This conductor links a power cable to the hinge of a 12 kV knife switch, one for each phase.

Datum: centre of the lower face of a hanging insulator.

- **Support:** a copper pad 12 mm thick under that face, with a through slot 24.2 mm front to rear and 10.2 mm wide.
- **Knife:** two blades, 40 mm wide and 10 mm apart, turn 83° on a 10 mm bolt 60 mm to the rear and 60 mm down. Springs press them inward with 200 N.
- **Cable:** it rises from below to a lug with two M12 holes, 140 mm to the front, 5 and 45 mm down. Standard bar end 50.
- **Arrester strap:** M8 bolt, 178 mm to the front, 1 mm up.

Earthed steel begins 140 mm above the datum; live metal needs 125 mm of air. Current is 630 A, with faults of 20 kA. Indoors, up to 40 °C. 1,200 a year.

Cable, knife, arrester and support all meet here, so I make the conductor as one flat plate. No bolted joint then lies between the cable's palm and the pivot.

The plate is 10 mm copper, which fills the space between the blades. It is laser-cut, and the pivot is reamed to 10.1 mm for the bolt. The narrowest section on the current's way is 30 x 10 mm: 630 / 300 = 2.1 A/mm².

The palm hangs down toward the cable, 50 mm wide, with two 13.5 mm holes; the lower one is 20 mm from its end. An ear in front takes the strap through a 9 mm hole. The top edge stands 15 mm above the datum, which leaves exactly the 125 mm of air.

A tenon 24 mm wide is brazed into the pad. At 11.5 mm long it stops 0.5 mm short of the insulator.

The plate is tumbled and silver plated, because the blades slide on it and oxidised copper would raise the contact resistance.

The part in CadQuery (millimetres):

```python
"""Hinge tongue. One plate from the knife's pivot to the cable's palm (bar end 50, DIN 43673), with an ear for the arrester's strap; its tenon is brazed into the pad.
Origin on the insulator's head, with y to the front and z down."""

import cadquery as cq

FRAME_TOP = 2180
MEMBER = 60
SIDE_RAIL_Z = (0, 625, 1638, FRAME_TOP - MEMBER)  # lower edges
CLEARANCE = {4: 4.5, 5: 5.5, 6: 6.6, 8: 9, 10: 11, 12: 13.5}  # holes for bolts, ISO 273 medium
BAR_WIDE = 50
BAR_HOLE, BAR_END, BAR_HOLE_PITCH = 13.5, 20, 40  # bar end 50, DIN 43673
POST_HIGH = 140
PAD_THICK = 12
TANG_WIDE = 24
JAW_THICK = 10
BLADE_HOLE = 10.1
BEAM_Z = SIDE_RAIL_Z[1]
KNIFE_HINGE = (490, 425)
KNIFE_POST_Y = 430
PALM_Z = (420, 500)
CABLE_Y = 290
STRAP_BOLT = (252, 486)

EDGE = 0.5  # the tenon stops so far short of the insulator
PALM_HOLE_Z = [PALM_Z[0] + BAR_END + k * BAR_HOLE_PITCH for k in range(2)]

head = BEAM_Z - POST_HIGH


def on(*spots):
    return [(KNIFE_POST_Y - y, head - z, *radius) for y, z, *radius in spots]


(y, z), (end, top), under = KNIFE_HINGE, PALM_Z, head - PAD_THICK
front, rear, ear = CABLE_Y - BAR_WIDE / 2, CABLE_Y + BAR_WIDE / 2, STRAP_BOLT[0] - 12
tenon = [(KNIFE_POST_Y + side * TANG_WIDE / 2, level) for side, level in ((-1, under), (-1, head - EDGE), (1, head - EDGE), (1, under))]

# a third number rounds that corner
outline = on(
    *tenon,
    (y - 4, under, 16),
    (y + 24, z + 10, 16),
    (y + 24, z - 22, 16),
    (y - 24, z - 22, 16),
    (y - 50, under - 35, 16),
    (rear + 55, under - 35, 16),
    (rear + 15, top - 30, 8),
    (rear, top - 30, 5),
    (rear, end, 6),
    (front, end, 6),
    (front, top - 28, 5),
    (ear, top - 28, 10),
    (ear, top, 10),
    (rear + 30, top, 16),
    (rear + 65, under, 16),
)

part = (
    cq.Workplane("YZ", origin=(-JAW_THICK / 2, 0, 0))
    .polyline([p[:2] for p in outline])
    .close()
    .extrude(JAW_THICK)
)
for u, v, radius in (p for p in outline if len(p) > 2):
    part = part.edges(cq.selectors.NearestToPointSelector((0, u, v))).fillet(radius)

result = (
    part.copyWorkplane(cq.Workplane("YZ", origin=(JAW_THICK / 2, 0, 0)))
    .pushPoints(on(KNIFE_HINGE))
    .hole(BLADE_HOLE)
    .pushPoints(on(*[(CABLE_Y, level) for level in PALM_HOLE_Z]))
    .hole(BAR_HOLE)
    .pushPoints(on(STRAP_BOLT))
    .hole(CLEARANCE[8])
)
```
